Where each arm of our crop-spraying drone enters the body there is a ring-shaped gap that collects spray and dirt. I need something to cover it, 4000 a year.

The arm is a smooth 40 mm tube. It leaves a bore of 40.1 mm whose mouth is chamfered to 41.1 mm. Measure from the body's face, along the tube: the face is flat, but leans 1° from square to the tube. It ends 30 mm above the tube's axis. To one side of the tube it is flat only as far as 21.3 mm from the axis; there the body's upright corner rounds away, at 10 mm radius. On one arm a bracket begins 14 mm from the face, so stay short of that.

The part goes on over the tube's free end before anything else is fitted. It carries no load, but must stay put under a hose, in sun and farm chemicals, from 0 to 40 °C.

The part has to grip a tube and follow a face that isn't quite square, so it is rubber. EPDM stands sun, water and most spray mixes. A simple two-plate mould forms it.

It is a thick ring, 56 mm across and 12 mm long. At the outer end a 4 mm long lip, 39 mm in bore, stretches by 2.5% on the 40 mm tube and holds the collar without glue or clip. The rest is opened to 40.6 mm at the lip and 41 mm at the body, so it clears the tube, and the collar follows the lean by tipping on its short lip. It needs to, because a 1° lean across 56 mm is 1 mm. Tipping shifts the bore by 0.2 mm at the body, where it has 0.5 mm of room round the tube.

The bore can't be much wider, because on one side the flat ends 21.3 mm from the axis. With a 48 mm bore the rubber would start at 24 mm, over the rounded corner, and stand off by 0.4 mm at its inner edge and by nearly 3 mm at its rim, so spray and dirt would get in. With 41 mm it meets the flat all round. The narrowest place is 0.75 mm wide, from the edge of the chamfer at 20.55 mm to the end of the flat. The rim still stands off the corner there, but outside the closed ring.

The length leaves 2 mm to the bracket, and the 28 mm radius stays under the face's upper edge. The outside narrows toward the lip and has 36 shallow flutes.

The part in FreeCAD (millimetres):

```python
"""Root collar."""

import FreeCAD as App
import Part
from FreeCAD import Vector

Z = Vector(0, 0, 1)
ARM_D = 40
COLLAR_D, COLLAR_L, COLLAR_FLUTES = 56, 12, 36


def turned(profile):
    """Revolves (diameter, z) points about the z axis."""
    points = [Vector(d / 2, 0, z) for d, z in profile]
    face = Part.Face(Part.makePolygon(points + points[:1]))
    return face.revolve(Vector(0, 0, 0), Z, 360)


# The bore is only 1 over the tube at the body, whose flat ends 21.3 from the axis on one side
collar = turned([(ARM_D + 1, 0), (COLLAR_D, 0), (COLLAR_D - 1, COLLAR_L - 2), (COLLAR_D - 5, COLLAR_L), (ARM_D - 1, COLLAR_L), (ARM_D - 0.8, COLLAR_L - 4), (ARM_D + 0.6, COLLAR_L - 4)])
flute = Part.makeCone(1, 1.4, COLLAR_L, Vector(COLLAR_D / 2, 0, 0), Z)
collar = collar.cut([flute.rotated(Vector(0, 0, 0), Z, i * 360 / COLLAR_FLUTES) for i in range(COLLAR_FLUTES)])

result = collar
Part.show(result)
```
